- Encloses a belt drive and carries it: the case is clamped between a robot's side wall and an 8 mm drive plate, 36 mm apart.
- Datum: reducer axis; x toward the motor axis, 135 mm away.
- M6 screws pass from plate to wall at (−33, ±38) and (58, ±39). Two 5 mm dowels stand 8 mm out of the plate at (80, ±39).
- Pulleys and belt: 42 mm across, reaching 23 mm in from the plate.
- Screw heads on the plate reach 37 mm from the motor axis and 34 mm from the reducer's.
- From the wall side, a key must reach the reducer's four screws on a 56 mm circle, one on the x axis.
- The fitter must see the belt track and gauge its tension at mid-span, 20 mm from the wall.
- Chain pull 550 N, 89 mm from the wall.
- One a year.

The pull makes 550 × 0.089 = 49 N m at the wall, so the case is a solid spacer with a pocket, not a thin cover. For one piece I mill it from 6061-T6 plate, since a casting would need a pattern.

The pocket is 30 mm deep over a 6 mm floor, which leaves 7 mm beyond the pulleys. Its ends are 80 mm round and clear the motor's screw heads by 3 mm. It narrows to 56 mm between, which leaves 7.7 mm of metal on both sides of the screws at x 58. The body is 100 mm wide. At the reducer the end is square, because the screws there lie 50.3 mm from the axis and a round end would cut through them.

Four 7 mm holes in the floor admit the key. A side window at the reducer pulley, with a ledge for a rubber plug, shows how the belt tracks. A 7 mm hole at x 69 admits the tension gauge. The dowel holes are 10 mm deep.

The model, in build123d:

```python
"""Left belt case."""

from build123d import *

PLUS_X = (1, 0, 0)
PLUS_Y = (0, 1, 0)
MINUS_Y = (0, -1, 0)
PLUS_Z = (0, 0, 1)
SIDES = LEFT, RIGHT = -1, 1
CLEARANCE = {3: 3.4, 4: 4.5, 5: 5.5, 6: 6.6, 8: 9, 12: 13.5}  # ISO 273, medium
PLAY = 0.04


def polar(radius, angle):
    return Vector(radius, 0).rotate(Axis.Z, angle)


def ring(diameter, count, start=0):
    """Points on a bolt circle."""
    return [polar(diameter / 2, start + k * 360 / count) for k in range(count)]


def grid(xs, ys):
    return [Vector(x, y) for x in xs for y in ys]


def both(size):
    return -size / 2, size / 2


BELT_PITCH = 5
BELT_TEETH = 78
PULLEY_TEETH = 24
CENTRES = (BELT_TEETH - PULLEY_TEETH) * BELT_PITCH / 2
MOTOR_AT = Vector(CENTRES, 0)
PULLEY_Z = 9
PULLEY_HUB_L = 8
PULLEY_FACE = 11
PULLEY_RIM_T = 1.5
BELT_Z = PULLEY_Z + PULLEY_HUB_L + PULLEY_RIM_T + PULLEY_FACE / 2
REDUCER_SCREWS = ring(56, 4)
KEY_HOLE = 7
PLATE_T = 8
CASE_W, CASE_H, CASE_FLOOR = {LEFT: 100, RIGHT: 76}, {LEFT: 36, RIGHT: 32}, {LEFT: 6, RIGHT: 4}
CASE_HEAD, CASE_CORNER = 46, 12  # the left case's square end
CASE_EDGE, CASE_THREAD = 2, {LEFT: 6, RIGHT: 4}
POCKET_D, POCKET_WAIST, POCKET_R = {LEFT: (80, 80), RIGHT: (70, 60)}, {LEFT: 56, RIGHT: 48}, 10
CASE_SCREWS = {LEFT: grid([-33], both(76)) + grid([58], both(78)), RIGHT: grid((42, 110), both(62))}
CASE_DOWELS = {LEFT: grid([80], both(78)), RIGHT: grid([52], both(62))}
DOWEL_D = 5
DOWEL_HOLE = 10
WINDOW, WINDOW_R, WINDOW_DEPTH, WINDOW_X = (36, 18), 5, 16, {LEFT: 0, RIGHT: 78}  # the left one shows how the belt tracks, the right one opens on its free span
GAUGE_HOLE, GAUGE_X = 7, 69  # in the -y side, opposite the window, for a tension gauge at mid-span
WINDOW_LEDGE = 2
PLUG_SEAT = 4
PRY_NOTCH = (10, 6)
OPENING = tuple(size - 2 * WINDOW_LEDGE for size in WINDOW)


def at(origin, z=PLUS_Z, x=None):
    return Location(Plane(origin, x_dir=x or (PLUS_Y if z[0] else PLUS_X), z_dir=z))


def on(point, z):
    return Pos(point.X, point.Y, z)


def case_outline(side):
    with BuildSketch() as outline:
        with Locations(MOTOR_AT / 2):
            SlotCenterToCenter(CENTRES, CASE_W[side])
        if side == LEFT:
            Rectangle(CASE_W[side], CASE_W[side], align=(Align.MAX, Align.CENTER), mode=Mode.SUBTRACT)
            Rectangle(CASE_HEAD, CASE_W[side], align=(Align.MAX, Align.CENTER))
            fillet(outline.vertices().group_by(Axis.X)[0], CASE_CORNER)
    return outline.sketch


def pocket_outline(side):
    with BuildSketch() as outline:
        for centre, d in zip((Vector(), MOTOR_AT), POCKET_D[side]):
            with Locations(centre):
                Circle(d / 2)
        with Locations(MOTOR_AT / 2):
            Rectangle(CENTRES, POCKET_WAIST[side])
        fillet([v for v in outline.vertices() if abs(abs(v.Y) - POCKET_WAIST[side] / 2) < 0.01], POCKET_R)
    return outline.sketch


def window_place(side):
    return at((WINDOW_X[side], CASE_W[side] / 2, (CASE_H[side] + CASE_FLOOR[side]) / 2), PLUS_Y)


GAUGE_AT = Vector(GAUGE_X, -CASE_W[LEFT] / 2, CASE_H[LEFT] + PLATE_T - BELT_Z)
side = LEFT

with BuildPart() as case:
    extrude(case_outline(side), CASE_H[side])
    chamfer(case.edges().group_by(Axis.Z)[0], CASE_EDGE)
    extrude(Pos(0, 0, CASE_FLOOR[side]) * pocket_outline(side), CASE_H[side], mode=Mode.SUBTRACT)
    with Locations(CASE_SCREWS[side]):
        Hole(CLEARANCE[CASE_THREAD[side]] / 2)
    with Locations([on(p, CASE_H[side]) for p in CASE_DOWELS[side]]):
        Hole((DOWEL_D + PLAY) / 2, DOWEL_HOLE)
        Hole(DOWEL_D / 2 - 0.1, DOWEL_HOLE + 1)
    with Locations(REDUCER_SCREWS):
        Hole(KEY_HOLE / 2)
    for size, depth in ((WINDOW, PLUG_SEAT), (OPENING, WINDOW_DEPTH)):
        with BuildSketch(Plane(window_place(side))):
            RectangleRounded(*size, WINDOW_R)
        extrude(amount=-depth, mode=Mode.SUBTRACT)
    with Locations(window_place(side) * Pos(WINDOW[0] / 2, 0)):
        Hole(PRY_NOTCH[0] / 2, PRY_NOTCH[1])
    if side == LEFT:
        with Locations(at(GAUGE_AT, MINUS_Y)):
            Hole(GAUGE_HOLE / 2, CASE_W[side] / 2)

result = case.part
```
